At the foot of each drone leg, a carbon leg tube meets a carbon skid tube. Design the joint.

The skid is 16 mm in diameter and runs straight through. The leg is 22 mm in diameter, square to the skid, and their axes cross. Both tubes have 1 mm walls and shouldn't be drilled here. The leg must end 10 mm from the skid's axis, which fixes the craft's height. It must be possible to turn and slide the skid until both sides stand level, then lock it.

In a hard landing 116 N acts upward on the skid, at 25° to the leg: 105 N along it and 49 N across. The joint also hangs at the end of a 300 mm leg that a small servo lifts, so grams count. Ten a year, for use on grass and concrete.

Undrilled tubes call for clamping, and one slit can serve both. The joint is a PA12 print with a sleeve for the skid, 40 mm long and 20.5 mm outside, and a 26 mm socket that rises to 30 mm above the skid's axis. A 1.2 mm slit runs through the socket and into the top of the sleeve. Two thread-forming screws, 15.5 mm to either side of the leg, draw it shut on leg and skid together. Until then, both tubes can be turned.

Landing force along the leg doesn't rely on that grip. The leg's end stands on a seat 10 mm above the skid's axis, with 2 mm of nylon between it and the skid. The 49 N across is taken by 20 mm of socket.

Bores are drawn 0.04 mm over the tubes, so that the clamp closes almost at once, but a PA12 print can stray by 0.2 mm either way. A tight bore is sanded until its tube turns and slides by hand. A wide one, 0.24 mm over, closes the slit by π × 0.24 = 0.75 mm at most, and the slit has 1.2 mm. But the same screws close both bores, and the socket is slit on both sides, so the leg can stop them at half of that, with the skid still loose. A tube that turns by hand with the screws tight gets one layer of 0.1 mm polyester tape where it is clamped, which takes up 0.2 mm. The web that holds the screws is only 13 mm thick, to save mass.

The part in build123d (millimetres):

```python
"""Tee. Origin on the skid's axis. Two screws close the slit on leg and skid at once."""

from build123d import *

CLEAR = {2: 2.2, 2.5: 2.7, 3: 3.2}
PILOT = {2.9: 2.3, 3.5: 2.8}  # for thread-forming screws in nylon
BOSS_D = 8
LEG_D = 22
SKID_D = 16
TEE_D, TEE_H, TEE_SLEEVE_D, TEE_SLEEVE_L, TEE_SEAT, TEE_SCREW = 26, 30, 20.5, 40, 10, (15.5, 14)
SLIT, CLAMP_PLAY, PINCH_W = 1.2, 0.04, 13
UP = (Align.CENTER, Align.CENTER, Align.MIN)
CUT = Mode.SUBTRACT


def rod(d, start, end, mode=Mode.ADD):
    """A round boss or hole from one point to another."""
    span = Vector(end) - Vector(start)
    with Locations(Plane(start, z_dir=span)):
        Cylinder(d / 2, span.length, align=UP, mode=mode)


def discs(d, z0, z1, places=((0, 0),), mode=Mode.ADD):
    """Upright bosses or holes."""
    with Locations(*[(x, y, z0) for x, y in places]):
        Cylinder(d / 2, z1 - z0, align=UP, mode=mode)


def turn(profile, mode=Mode.ADD):
    """Revolves (radius, z) corners about z."""
    with BuildSketch(Plane.XZ, mode=Mode.PRIVATE) as half:
        Polygon(*profile, align=None)
    revolve(half.sketch, Axis.Z, mode=mode)


def pinch_hole(y, z):
    """Along x across the slit: clearance on the head's side, a pilot beyond."""
    rod(CLEAR[3], (0, y, z), (BOSS_D, y, z), CUT)
    rod(PILOT[2.9], (0, y, z), (-BOSS_D, y, z), CUT)


with BuildPart() as tee:
    rod(TEE_SLEEVE_D, (0, -TEE_SLEEVE_L / 2, 0), (0, TEE_SLEEVE_L / 2, 0))
    turn([(0, 0), (TEE_SLEEVE_D / 2 - 1, 0), (TEE_D / 2, TEE_SEAT - 2), (TEE_D / 2, TEE_H - 3), (TEE_D / 2 - 1, TEE_H), (0, TEE_H)])
    with BuildSketch(Plane.YZ) as web:
        with Locations((0, (TEE_SCREW[1] + BOSS_D / 2) / 2)):
            Rectangle(2 * TEE_SCREW[0] + BOSS_D, TEE_SCREW[1] + BOSS_D / 2)
        fillet(web.vertices().group_by(Axis.Y)[-1], BOSS_D / 2)
    extrude(amount=PINCH_W / 2, both=True)
    rod(SKID_D + CLAMP_PLAY, (0, -TEE_SLEEVE_L, 0), (0, TEE_SLEEVE_L, 0), CUT)
    discs(LEG_D + CLAMP_PLAY, TEE_SEAT, TEE_H, mode=CUT)
    Box(SLIT, TEE_SLEEVE_L, TEE_H, align=UP, mode=CUT)
    for s in (-1, 1):
        pinch_hole(s * TEE_SCREW[0], TEE_SCREW[1])

result = tee.part
```
